Needed: the floor of a drawer bay in a rail cart, two a year. It carries the fixed members of two telescopic slides.

Measure from the bay's inner front corner, x across and y toward the opening.

- The bay is 892 wide and 929 deep, with steel plates on all four sides to weld to.
- The slides lie along y, with centres at x = 38 and x = 854. Each is held from below by four M8 screws, at y = 87, 357, 627 and 897.
- The drawer weighs 300 kg and pulls out 600 mm. Each slide then presses down with 2.1 kN at its outermost screw and pulls up at its innermost.
- In the battery's bay, the bracket for the connector's fixed half is welded onto the floor. Its foot is 130 wide and 8 thick, with its middle at x = 176, y = 282.
- Indoors, with some dust.

The slides run only 38 mm from the side walls, so the load goes almost straight into the welds and the middle of the floor carries next to nothing. A plain plate is enough, without ribs.

I take 6 mm S235, laser-cut to 890 × 927, which leaves a gap of 1 mm on every edge. At 892 × 929, exactly as much as the bay, it would have no gap for tolerances and might jam between the four standing plates. The fillet welds bridge the gap. The holes are set out from the bay's corner, not from the plate's.

Treat the edge as a cantilever. The outermost screw is only 32 mm from the plate at the opening, so the 2.1 kN spreads over those 32 mm and half a screw pitch, 167 mm in all: 2,100 × 38 / (167 × 6² / 6) = 80 MPa. S235 yields at 235 MPa.

The eight holes are 9 mm for M8, and are cut with the outline. That clearance lets the slides be set parallel after welding has pulled the plate a little. The hole pattern is symmetrical across the bay, so the same plate, turned over, serves a mirrored bay.

CAD program (CadQuery, mm):

```python
"""Bay floor, in the cart's coordinates: the bay's inner front corner is at x = 458, y = 680, and z = 0 is the floor's underside."""

import cadquery as cq

WIDTH = 3250
LIP = 8
SKIN_T = 8
SPLICE_T = 20
SIDE_Y = WIDTH / 2 - LIP
INSIDE_Y = SIDE_Y - SKIN_T
BOX_X, NOTCH_X = 1275, 1465
SPLICE_X = (BOX_X + NOTCH_X) / 2
BAY_Y = 680
CROSS_X = 450
BAY_X = (CROSS_X + SKIN_T + SPLICE_X - SPLICE_T) / 2
FLOOR_T = 6
FLOOR_GAP = 1  # on every edge, so that the floor goes in between the bay's four plates; the fillet welds bridge it
TRAY = (790, 560, 140)
SLIDE_MID = 13
SLIDE_SCREW_YS = [-40 - k * 270 for k in range(4)]
CLEAR = {3: 3.4, 4: 4.5, 5: 5.5, 6: 6.6, 8: 9, 10: 11, 12: 13.5, 16: 17.5, 20: 22}


def shifted(points, x, y=0):
    return [(x + u, y + v) for u, v in points]


def span(u0, u1, v0, v1):
    """A rectangle between two corners."""
    return cq.Workplane("XY").moveTo(u0, v0).rect(u1 - u0, v1 - v0, centered=False)


SLIDE_SCREWS = [(u * (TRAY[0] / 2 + SLIDE_MID), SIDE_Y + y) for u in (-1, 1) for y in SLIDE_SCREW_YS]

result = (
    span(CROSS_X + SKIN_T + FLOOR_GAP, SPLICE_X - SPLICE_T - FLOOR_GAP, BAY_Y + FLOOR_GAP, INSIDE_Y - FLOOR_GAP)
    .pushPoints(shifted(SLIDE_SCREWS, BAY_X))
    .circle(CLEAR[8] / 2)
    .extrude(FLOOR_T)
)
```
